Under a robotic mower, a round cup holding the blade motor slides up and down through the hull's floor. This part keeps water and cuttings out of that gap. Take z upward from the floor's underside.

- Cup: turned barrel, 72 mm in diameter, sliding 40 mm without turning. At its highest setting its lower end lies at z = 0, with a 0.8 mm chamfer.
- Floor: recess 80 mm in diameter (80.2 mm at its mouth) and 8 mm deep; above it the bore is 72.3 mm
- A flat steel ring with a 75 mm opening closes the recess from below
- The owner moves the cup by hand through a knob, so drag should stay under 5 N
- Hose jets from below, wet grass, shade, 0 to 60 °C
- 20,000 a year

The seal must follow a sliding barrel with little drag and still hold against a jet from below. I press it in NBR, which wears well; the shade spares it the sunlight it dislikes.

The body is a ring 80.6 mm across, so it grips the 80 mm recess. The steel ring holds its foot. From the top of the body a thin lip hangs inward and down to an opening moulded at 72.1 mm. The recess closes the whole ring by 0.6 mm, lip included, so the fitted opening is 71.5 mm. That is 0.25 mm tight all round on the cup, for an estimated pressing force of 3 N in total.

That is why the free lip is wider than the cup. Moulded at 71.5 mm, it would close to 70.9 mm in the recess and be 0.55 mm tight, and the force would rise to 3 × 0.55 / 0.25 = 6.6 N. Dry rubber can reach a friction of 1, so the drag could pass the 5 N allowed. With 3 N of force, the same friction gives 3 × 1 = 3 N of drag.

Because the lip points at the lawn, water from below enters the groove behind it and pushes it onto the cup. Its edge sits at z = 3.5, so at the highest setting it still rests on the barrel, clear of the 0.8 mm chamfer. The mould parts at the lip's lower edge and at the body's foot, which keeps flash off the sealing faces.

The model, in OpenSCAD:

```openscad
// Cup wiper, drawn free. z = 0 is the chassis' underside. The lip points at the lawn and presses the cup with 3 N in all once the recess has closed the ring; it lies 3.5 above the cup's end at the highest cut.

$fn = 180;

cup_r = 36;
wiper_r = 40;
wiper_h = 8;
wiper_bore_r = 38.4;
wiper_lip_z = 3.5;
wiper_lip_t = 1;
wiper_grip = 0.25;

squeeze = 0.3;  // the recess closes the ring by this much all round, lip included; wiper_grip is what the fitted lip keeps
tip = cup_r - wiper_grip + squeeze;
out = wiper_r + squeeze;

rotate_extrude()
    polygon([
        [wiper_bore_r, 0],
        [out, 0],
        [out, wiper_h - 1],
        [wiper_r - 0.3, wiper_h],
        [tip + 1.3, wiper_h],
        [tip, wiper_lip_z + 0.4],
        [tip, wiper_lip_z],
        [tip + wiper_lip_t, wiper_lip_z],
        [tip + wiper_lip_t + 0.7, wiper_h - 2],
        [wiper_bore_r - 0.1, wiper_h - 2]
    ]);
```
